This is the lower floor of a small indoor robot. Datum: its centre, x along the axle, y to the rear.

Two motor holders with 5 mm flanges screw on from below with M3 x 10 at x ±45 and ±61, y -14 and 10. Only the screw at (61, 10) comes from above, into a nut. M3 standoffs for the floor above stand at (±34.5, ±43). The controller sits on top, on M3 screws at (±20.5, -50) and (±24, 16) that pass right through. The front two also hold the ball caster's standoffs underneath. A battery cradle (±28.5, -32) and a skid (0, 31 and 59) hang on M3 screws that reach 3.6 mm in.

Motor leads, with plugs up to 7.5 mm wide, come up near (±28, -2). Two fingers must push a 16 x 9 mm battery plug up at (3.5, 5). The wheels' inner faces are at x ±88. Each wheel, at x ±100, carries up to 4 N. Students will undo the screws often. Ten a year.

Many holes and little load call for a flat print in PLA. Threads cut in plastic would wear out under students' screwdrivers, so eleven brass inserts sit in 4 mm holes, 4 deep, in the underside. Printed top down, these holes open upward and need no support.

The farthest holder screws lie 62.6 from the centre. A 140 mm disc leaves about 5 mm of plastic outside their inserts and stays 18 clear of the wheels. The M3 x 10 screws reach 5 mm into the deck, so their holes run on through at 3.2. Cradle and skid holes stay blind.

Windows of 9 x 19 pass the motor plugs, and one of 32 x 30 takes the battery plug with two fingers. Across that window about 102 mm of width remains. At 5 thick its section modulus is 102 x 25 / 6 = 425 mm³, and 4 N at 100 mm gives at most 1 MPa if solid. That leaves ample room for a part-filled print.

The part in CadQuery (millimetres):

```python
"""Lower deck. z = 0 lies on its underside."""

import cadquery as cq

SIDES = (1, -1)  # left, right
LEAD_IN = 0.4
M3_CLEAR = 3.4
INSERT_L = 4
INSERT_M3 = 4
AXLE_Y = -2
DECK_D = 140
DECK_T = 5
DECK_POSTS = [(sx * 34.5, sy * 43) for sx in SIDES for sy in SIDES]
WIRE_WINDOW, WIRE_WINDOW_X = (9, 19), 27.5
PLUG_WINDOW, PLUG_WINDOW_Y = (32, 30), 6  # under the controller, for the battery's plug and two fingers
HOLDER_HOLES_X, HOLDER_HOLES_Y = (45, 61), 12
CASTER_Y = -50
CASTER_HOLES = 41
CASTER_EARS = [(s * CASTER_HOLES / 2, CASTER_Y) for s in SIDES]
CRADLE_SCREW_X = 28.5
CRADLE_SCREW_Y = -32
SKID_Y = 45
SKID_SCREWS = 28
CONTROL_HOLES = CASTER_EARS + [(s * 24, 16) for s in SIDES]
HOLDER_HOLES = [(s * x, AXLE_Y + sy * HOLDER_HOLES_Y) for s in SIDES for x in HOLDER_HOLES_X for sy in SIDES]
HOLDER_BOLT = (HOLDER_HOLES_X[1], AXLE_Y + HOLDER_HOLES_Y)  # this one screw goes in from above, into a nut
HOLDER_INSERTS = [at for at in HOLDER_HOLES if at != HOLDER_BOLT]
CRADLE_HOLES = [(s * CRADLE_SCREW_X, CRADLE_SCREW_Y) for s in SIDES]
SKID_HOLES = [(0, SKID_Y + s * SKID_SCREWS / 2) for s in SIDES]
DECK_INSERTS = HOLDER_INSERTS + CRADLE_HOLES + SKID_HOLES

wire_windows = (
    cq.Workplane("XY")
    .pushPoints([(s * WIRE_WINDOW_X, AXLE_Y) for s in SIDES])
    .rect(*WIRE_WINDOW)
    .extrude(DECK_T)
    .edges("|Z")
    .fillet(0.5)
)
plug_window = (
    cq.Workplane("XY")
    .center(0, PLUG_WINDOW_Y)
    .rect(*PLUG_WINDOW)
    .extrude(DECK_T)
    .edges("|Z")
    .fillet(4)
)

deck = (
    cq.Workplane("XY")
    .circle(DECK_D / 2)
    .extrude(DECK_T)
    .edges("%CIRCLE")
    .chamfer(LEAD_IN)
    .cut(wire_windows)
    .cut(plug_window)
    .pushPoints(DECK_POSTS + CONTROL_HOLES + [HOLDER_BOLT])
    .circle(M3_CLEAR / 2)
    .cutThruAll()
    .pushPoints(HOLDER_INSERTS)
    .circle(3.2 / 2)
    .cutThruAll()
    .pushPoints(DECK_INSERTS)  # inserts, set from below
    .circle(INSERT_M3 / 2)
    .cutBlind(INSERT_L)
)

result = deck
```
